This shaft carries and drives the single drive wheel of a pallet carrier, overhung from its gearbox. Positions are from the wheel's mid-plane, negative into the gearbox. The wheel's hub reaches from -8 to 38 mm and must come off for tyre changes. A seal for 35 mm runs at -20 to -13. Taper roller bearings sit at -40.25 to -23.25 (bore 35) and at -140 to -124 (bore 30), and a gear with a 36 mm bore and a 10 x 8 key at -122 to -93. The wheel carries 8.9 kN, and braking puts 360 N m through the shaft. It runs in oil; 80 are made a year.

The wheel's load acts about 37 mm from the inner bearing's pressure centre: 8.9 kN x 37 mm = 329 N m, or 78 MPa at 35 mm diameter. Braking adds 43 MPa of shear. Quenched and tempered 42CrMo4 carries that with a good margin for fatigue, because the corner between the collar and the 35 mm seat is rounded. It lies 3 mm from the highest moment, and left sharp it could start a fatigue crack. I give it a 1 mm radius, which the bearing's 1.5 mm chamfer clears. The notch then raises the bending stress about 2.2 times, to 78 x 2.2 = 172 MPa, where the ground steel endures some 350 MPa.

A parallel hub seat would either fret or be hard to pull off. I use a 1:10 taper that starts at the 35 mm seat, and an M12 thread in the end to draw the hub on. At about 38 kN of preload it grips with 38 x 0.12 x 16.3/(0.05 + 0.12) = 437 N m, more than the brake gives. An 8 mm keyway backs it up. The shaft ends 1 mm inside the hub, so the screw always pulls.

A 46 mm collar between gear and inner bearing gives both a shoulder. From there the diameters fall toward each end, so every part slides on from its own side. The shaft is turned from bar, and all seats and the taper are ground in one holding.

CAD program (CadQuery, mm):

```python
"""Wheel shaft."""

import cadquery as cq

PRESS = 0.04  # what a pressed part is larger than its bore
JOURNAL = 0.012
LEAD_IN = 1
COVER_FACE = -124
INNER_TAPER = (35, 72, 18.25, 17, 15, 17)  # 30207: bore, outside, width, cone, cup, rollers
OUTER_TAPER = (30, 62, 17.25, 16, 14, 16)  # 30206
INNER_CUP = -22  # where the back of the 30207 cup seats
HUB_Z, HUB_TAPER, TAPER_START = (-8, 38), 10, -10
HUB_SEAT = 33  # the diameter that the key's depth is measured from
SHAFT_COLLAR = 46
COLLAR_RADIUS = 1  # in the corner at the inner bearing's seat; the cone's 1.5 chamfer clears it
WHEEL_GEAR_BORE = 36
WHEEL_GEAR_Z = (-122, -93)
HUB_KEY = (8, 7, 36, 4)
WHEEL_GEAR_KEY = (10, 8, 25, 5)


def drilled(d, depth, z):
    """A blind hole down from z, with the drill's point."""
    return revolved([(0, z), (d / 2, z), (d / 2, z - depth), (0, z - depth - 0.3 * d)])


def revolved(profile):
    """The solid that a half section of (r, z) points sweeps about z."""
    return cq.Workplane("XZ").polyline(profile).close().revolve(360, (0, 0, 0), (0, 1, 0))


def stepped(start, *steps, lead=LEAD_IN):
    """A turned shape along z from start, each step (diameter, end); its outer corners have a lead-in."""
    sizes, profile = [0, *(d for d, _ in steps), 0], [(0, start)]
    for (d, end), before, after in zip(steps, sizes, sizes[2:]):
        first, last = (min(lead, (d - other) / 4) for other in (before, after))
        profile += [(d / 2 - first, start), (d / 2, start + first)] if first > 0.2 else [(d / 2, start)]
        profile += [(d / 2, end - last), (d / 2 - last, end)] if last > 0.2 else [(d / 2, end)]
        start = end
    return revolved([*profile, (0, start)])


def keyway(key, d, z):
    """The pocket for a key on the +x side of a shaft."""
    width, _, length, depth = key
    return (
        cq.Workplane("YZ", origin=(d / 2 - depth, 0, z))
        .slot2D(length, width, 90)
        .extrude(2 * depth)
    )


CONE_SHOULDER = INNER_CUP - INNER_TAPER[2]
HUB_KEY_Z, WHEEL_GEAR_KEY_Z = sum(HUB_Z) / 2, sum(WHEEL_GEAR_Z) / 2
WHEEL_SHAFT_STEPS = (
    COVER_FACE - OUTER_TAPER[3],
    (OUTER_TAPER[0] + JOURNAL, COVER_FACE),
    (WHEEL_GEAR_BORE + PRESS, WHEEL_GEAR_Z[1]),
    (SHAFT_COLLAR, CONE_SHOULDER),
    (INNER_TAPER[0] + JOURNAL, HUB_Z[1] - 1),
)
END_THREAD = (12, 32)  # size, depth of the hole


def on_taper(z, more=0.0):
    """The (r, z) point of the hub's seat."""
    return ((INNER_TAPER[0] - (z - TAPER_START) / HUB_TAPER) / 2 + more, z)


def wheel_shaft_blank():
    start, end = TAPER_START - 1, WHEEL_SHAFT_STEPS[-1][1]
    around_taper = revolved(
        [on_taper(start), on_taper(end - LEAD_IN), on_taper(end, -LEAD_IN), (SHAFT_COLLAR, end), (SHAFT_COLLAR, start)]
    )
    return (
        stepped(*WHEEL_SHAFT_STEPS)
        .edges("%CIRCLE")
        .filter(lambda e: abs(e.Center().z - CONE_SHOULDER) < 0.1 and e.radius() < INNER_TAPER[0] / 2 + 1)
        .fillet(COLLAR_RADIUS)
        .cut(around_taper)
    )


result = (
    wheel_shaft_blank()
    .cut(drilled(*END_THREAD, WHEEL_SHAFT_STEPS[-1][1]))
    .cut(keyway(HUB_KEY, HUB_SEAT, HUB_KEY_Z))
    .cut(keyway(WHEEL_GEAR_KEY, WHEEL_GEAR_BORE, WHEEL_GEAR_KEY_Z))
)
```
